A 1160 mm brush hood of 1.52 mm stainless sheet hangs on two bracket feet. Where each foot is bolted, the sheet needs backing from inside.

- Datum: the hood's inner fold line between its upright rear face and the face above, which slopes forward at 45 degrees. The fold's inside radius is 2 mm. The rear face reaches 71 mm down from the datum, the sloping one 57 mm up.
- The foot is held by two M5 clinch studs, 25 and 57 mm below the datum, one above the other. It is one leg of an angle: the other leg, the web that brings the load, stands 19 mm to one side of the studs, and the foot's free edge lies 11 mm to the other. The studs need 5 mm holes and must come from inside; no heads or welds may show outside.
- When one end of the hood hits an obstacle, a foot pushes with up to 900 N or pulls with 550 N.
- The spinning brush leaves 4.5 mm inside the hood.
- Wet; 600 a year.

A flat patch on the rear face would end at the fold, just where the load wants to go round. So the doubler is bent to follow the hood: 71 mm down the rear face and 50 mm up the slope, 90 mm wide.

It is 2.28 mm stainless, half as thick again as the hood, and leaves 2.2 mm to the bristles. The studs are clinched into it, flush on the brush's side. The web pulls beside them and pries the foot on its free edge, so a pull of 550 N loads them with up to 550 x (19 + 11) / 11 = 1500 N, or 750 N each. That is 53 MPa in an M5 thread, which is little. The doubler then bears on the hood's rear face around them.

Bonding it over both faces leaves no mark outside, where spot welds would show. Its bend has an outside radius of 4.8 mm against the hood's 2, so the corner stays clear and both faces lie flat for the adhesive. It is laser cut and bent once, and the same piece serves both feet.

The model, in FreeCAD:

```python
"""Hood doubler: x forward, z up from the brush's axis. The datum, the hood's inner fold line, lies at x = -69.5, z = 28.8."""

import math
import FreeCAD as App
import Part
from FreeCAD import Vector

HOOD_T = 1.52
BRACKET_T, BRACKET_R = 2.28, 2.5
HOOD_A = 71
HOOD_DOWN = 42
HOOD_IN = HOOD_A - HOOD_T
DOUBLER_W, DOUBLER_UP = 90, 50  # inside the hood, behind each bracket's foot
FOOT_HOLES = (-28, 4)
X, Y = Vector(1, 0, 0), Vector(0, 1, 0)


def polar(radius, degrees):
    """An offset in the XZ plane, at an angle from x towards z."""
    return Vector(radius * math.cos(math.radians(degrees)), 0, radius * math.sin(math.radians(degrees)))


HOOD_CORNER = HOOD_A * math.tan(math.radians(22.5))

corner = HOOD_CORNER * HOOD_IN / HOOD_A
side = -DOUBLER_W / 2

# The section of the bent sheet, with both bend arcs about one centre
outer_r = BRACKET_R + BRACKET_T
centre = Vector(-HOOD_IN + outer_r, side, corner - outer_r * math.tan(math.radians(22.5)))
outer = [centre + polar(outer_r, a) for a in (135, 157.5, 180)]
inner = [centre + polar(BRACKET_R, a) for a in (180, 157.5, 135)]

top_outer = Vector(-HOOD_IN, side, corner) + polar(DOUBLER_UP, 45)
top_inner = top_outer + polar(BRACKET_T, -45)
bottom_outer = Vector(-HOOD_IN, side, -HOOD_DOWN)
bottom_inner = bottom_outer + X * BRACKET_T

section = Part.Wire([
    Part.LineSegment(top_outer, outer[0]).toShape(),
    Part.Arc(*outer).toShape(),
    Part.LineSegment(outer[2], bottom_outer).toShape(),
    Part.LineSegment(bottom_outer, bottom_inner).toShape(),
    Part.LineSegment(bottom_inner, inner[0]).toShape(),
    Part.Arc(*inner).toShape(),
    Part.LineSegment(inner[2], top_inner).toShape(),
    Part.LineSegment(top_inner, top_outer).toShape(),
])

# it leads a foot's load round the hood's rear fold
doubler = Part.Face(section).extrude(Y * DOUBLER_W)
for z in FOOT_HOLES:
    doubler = doubler.cut(Part.makeCylinder(2.5, 4 * BRACKET_T, Vector(-HOOD_IN - 2 * BRACKET_T, 0, z), X))  # clinch studs

result = doubler
Part.show(result)
```
